A lever handle in a plastic housing turns on this pin. The holes will be made to suit its diameter.

- The housing's two plates hold its ends. Their outer faces are 15.65 mm apart, and neither end may stand proud, because a thin metal foil slides over both.
- The upper plate is only 1.2 mm thick, in plastic that yields at about 55 MPa. The lower one is 2 mm thick.
- The handle bears on it close to each plate, centred about 2.1 mm from the middle of the upper one and 2.7 mm from the middle of the lower.
- A torsion spring round it has a bore of 2.25 mm when wound up.
- Worst load: 193 N across the pin, half at each end.
- It goes in from below and must stay in for 200 swaps of the drive.
- Indoor air; 300,000 a year.

The thin upper plate sets the diameter. Less the pin's chamfer, it offers about 1.0 mm of bearing. At 1.5 mm diameter the pressure would be 97 / 1.5 = 65 MPa, over the plastic's yield; at 2 mm it is 49 MPa. The spring's bore leaves no room for much more.

Bending is modest: 97 N × 2.7 mm at the lower end gives 32 × 262 / (π × 2³) = 334 MPa, which hard-drawn stainless 304 wire carries.

The pin is 15.5 mm long. With its top flush, the lower end lies 0.15 mm inside the housing. The chamfers are only 0.15 mm, since a larger one would take away bearing length in the upper plate.

It is cut from wire, and a knurl is rolled on the lower end, which goes in last and grips the thicker plate. A plain pin would have nothing to bite into the plate. The knurl has twelve straight ridges and is 2.1 mm across them, so in a hole that fits the wire each bites (2.1 − 2) / 2 = 0.05 mm deep. It is 1.8 mm long from the lower end, chamfer included. The plate leaves 2 − 0.15 = 1.85 mm for it, so it stops short of the handle.

The part in FreeCAD (millimetres):

```python
"""Hinge pin."""

import FreeCAD as App
import Part
from FreeCAD import Vector

PIN_D = 2
PIN_L = 15.5
PIN_LEAD = 0.15
KNURL_D, KNURL_L = 2.1, 1.8  # across the ridges; from the lower end, chamfer included
RIDGES, RIDGE_R = 12, 0.1

# Rolled ridges that grip the lower plate
ridge = Part.makeCylinder(
    RIDGE_R, KNURL_L - PIN_LEAD, Vector(KNURL_D / 2 - RIDGE_R, 0, PIN_LEAD)
)
knurl = [
    ridge.rotated(Vector(0, 0, 0), Vector(0, 0, 1), i * 360 / RIDGES)
    for i in range(RIDGES)
]

pin = Part.makeCylinder(PIN_D / 2, PIN_L)
rims = [e for e in pin.Edges if isinstance(e.Curve, Part.Circle)]
pin = pin.makeChamfer(PIN_LEAD, rims)

result = pin.multiFuse(knurl).removeSplitter()
Part.show(result)
```
